This part carries the power and control gear of a coating machine. It slides in from the rear and must be a reliable earth point. Positions are (x, y) from the cabinet's centre, in mm.

- Rests on two rails 40 mm wide, at y -378 and 428.5, with M4 threads at x ±250. The holes for these threads are drilled after the frame is welded, from this part's template.
- Room: 717 wide, 897 deep; the welded frame is true to ±3.
- Power supply, M4 from below: (-225 and -75, 245 and 295).
- Circuit board on 10 mm posts, M3: (90 and 250, 220 and 320), (172, 236), (167, 320).
- Mounting rail, M4: (±120, 40). Relay, M4: (176.2 and 223.8, 40).
- M5 earth stud: (-180, 120).
- Cable and tube passages, 20 mm: (-320, -250), (310, 390), (110, 150), (-305, 150).
- Gear and cables weigh 2 kg.
- 30 a year.

A tray of 1.5 mm galvanised sheet, laser-cut and folded, does this without paint, so the earth stud meets bare metal. At 709 x 889 mm it has 4 mm of play on every side, more than the frame's error.

It spans 766 mm between the rails. Flat, the sheet and its gear, about 95 N, would sag more than 10 mm, since 703 x 1.5³/12 is only 198 mm⁴. Rims 15 mm high along both sides raise this to about 3,000 mm⁴ and hold the edges within 1 mm; the middle dips some 2 mm more.

Threads that must be reached from above are pressed in: clinch nuts in 5.4 mm holes and board posts in 4.2 mm holes. The supply's screws pass 4.5 mm holes from below. Mounting holes are 5.2 mm for M4, which takes up small errors, and the 20 mm passages take grommets.

CAD program (CadQuery, mm):

```python
"""Electrical deck."""

import cadquery as cq

WIDTH = 800
DEPTH = 900
SKIN = 1.5  # panels; every bend has an inside radius of one thickness
SIDE = WIDTH / 2
REAR = DEPTH / 2
TUBE = 40
POST_X, FRONT_POST_Y, REAR_POST_Y = SIDE - SKIN - TUBE / 2, -378, REAR - SKIN - TUBE / 2
CROSS_RAIL_L = 2 * POST_X - TUBE
FRAME_PLAY, TRAY_RIM, TRAY_SCREW_X = 4, 15, 250
TRAY_W = CROSS_RAIL_L - 2 * FRAME_PLAY
TRAY_D = DEPTH - 2 * (SKIN + FRAME_PLAY)
BOARD_AT = (170, 270)
BOARD_SCREWS = [(x, y) for x in (-80, 80) for y in (-50, 50)] + [(2, -34), (-3, 50)]  # the last two stand behind the plugs
SUPPLY_AT = (-150, 270)
SUPPLY_SCREWS = (150, 50)
SSR_AT, SSR_SCREWS, EARTH_AT, EARTH_STUD_D = (200, 40), 47.6, (-180, 120), 5
DIN_Y = 40
DIN_SCREWS = 240
DECK_PORTS = {"air": (-320, -250), "tubes": (310, 390), "pump": (110, 150), "drain": (-305, 150)}
CLEAR = {3: 3.4, 4: 4.5, 5: 5.5, 6: 6.6}
CLINCH = {3: (4.2, 6.3, 1.5), 4: (5.4, 7.9, 2), 6: (8.7, 11, 4)}  # shank, body, height
STANDOFF = {3: 4.2, 5: 7.1}
WIDE_CLEAR = 5.2
GROMMET = 20


def corners(w, h, x=0, y=0):
    return [(x + i * w / 2, y + k * h / 2) for i in (-1, 1) for k in (-1, 1)]


def pair(pitch, middle=0):
    return [middle - pitch / 2, middle + pitch / 2]


TRAY_SCREWS = [(x, y) for x in pair(2 * TRAY_SCREW_X) for y in (FRONT_POST_Y, REAR_POST_Y)]
DECK_NUTS = [(x, DIN_Y) for x in pair(DIN_SCREWS)] + [(x, SSR_AT[1]) for x in pair(SSR_SCREWS, SSR_AT[0])]
BOARD_POSTS = [(BOARD_AT[0] + x, BOARD_AT[1] + y) for x, y in BOARD_SCREWS]

inside = (
    cq.Workplane("XY", origin=(0, 0, SKIN))
    .box(TRAY_W - 2 * SKIN, TRAY_D, TRAY_RIM - SKIN, centered=(True, True, False))
    .edges("|Y and <Z")
    .fillet(SKIN)
)

deck = (
    cq.Workplane("XY")
    .box(TRAY_W, TRAY_D, TRAY_RIM, centered=(True, True, False))
    .edges("|Y and <Z")
    .fillet(2 * SKIN)
    .cut(inside)
)

result = (
    deck.copyWorkplane(cq.Workplane("XY", origin=(0, 0, SKIN)))
    .pushPoints(TRAY_SCREWS)
    .hole(WIDE_CLEAR)
    .pushPoints(corners(*SUPPLY_SCREWS, *SUPPLY_AT))
    .hole(CLEAR[4])
    .pushPoints(BOARD_POSTS)
    .hole(STANDOFF[3])
    .pushPoints(DECK_NUTS)
    .hole(CLINCH[4][0])
    .pushPoints([EARTH_AT])
    .hole(EARTH_STUD_D)
    .pushPoints(list(DECK_PORTS.values()))
    .hole(GROMMET)
)
```
